The plywood deck of a foam cutter lies between aluminium rails. A long support under each edge joins it to the rail. Lengths are from the deck's middle, heights from the rail's top.

- The rail's side face has a slot 20 mm down for M5 slot nuts, free to slide anywhere.
- The deck's edge is 9.5 mm thick and must rest 10 mm down.
- The deck is held by 3 x 25 mm wood screws from above, 10 mm out from the rail's face, at -1,110, -370, +370 and +1,110 mm.
- The deck reaches 1,200 mm either way. The frame leaves room from -1,380 to +1,300 mm.
- A block resting wholly on the deck puts 363 N on each support.

The machine needs four, so 480 a year, at low cost.

Wood screws should bite without nuts or inserts, so the support is planed pine. A 20 x 20 mm section, centred on the slot, puts its top exactly 10 mm down, and 15.5 mm of each deck screw is in the batten.

Four 5.5 mm cross holes, 780 mm apart, take the bolts to the rail. Between them the 363 N bends the batten by about 0.1wl² = 9,200 N mm, or 7 MPa at a hole, which sound pine carries.

Pilot holes of 2 mm for the deck screws keep the thin section from splitting. At one end a pilot passes only 1.25 mm from a bolt hole, so that deck screw holds less than the others.

The batten is 2,510 mm long. It ends level with the deck at one end and runs 110 mm past it at the other.

The part in CadQuery (millimetres):

```python
"""Batten. Its own middle is the origin, at -55 mm from the deck's middle and 20 mm below the rail's top; y runs along it, z up.
DECK_Y and BATTEN_Y are the middles of deck and batten, measured from the frame's middle."""

import cadquery as cq

DECK_Y = 20
BATTEN, BATTEN_L, BATTEN_Y = 20, 2510, -35
BATTEN_SCREWS, DECK_SCREWS = (-1170, -390, 390, 1170), (-1110, -370, 370, 1110)
CLEAR = {3: 3.4, 4: 4.5, 5: 5.5, 6: 6.6, 8: 9}

piece = (
    cq.Workplane("XY")
    .box(BATTEN, BATTEN_L, BATTEN)
    .faces(">X")
    .workplane(origin=(0, 0, 0))
    .pushPoints([(y, 0) for y in BATTEN_SCREWS])
    .hole(CLEAR[5])
    .faces(">Z")
    .workplane(origin=(0, 0, 0))
    .pushPoints([(0, y + DECK_Y - BATTEN_Y) for y in DECK_SCREWS])
    .hole(2)
)

result = piece
```
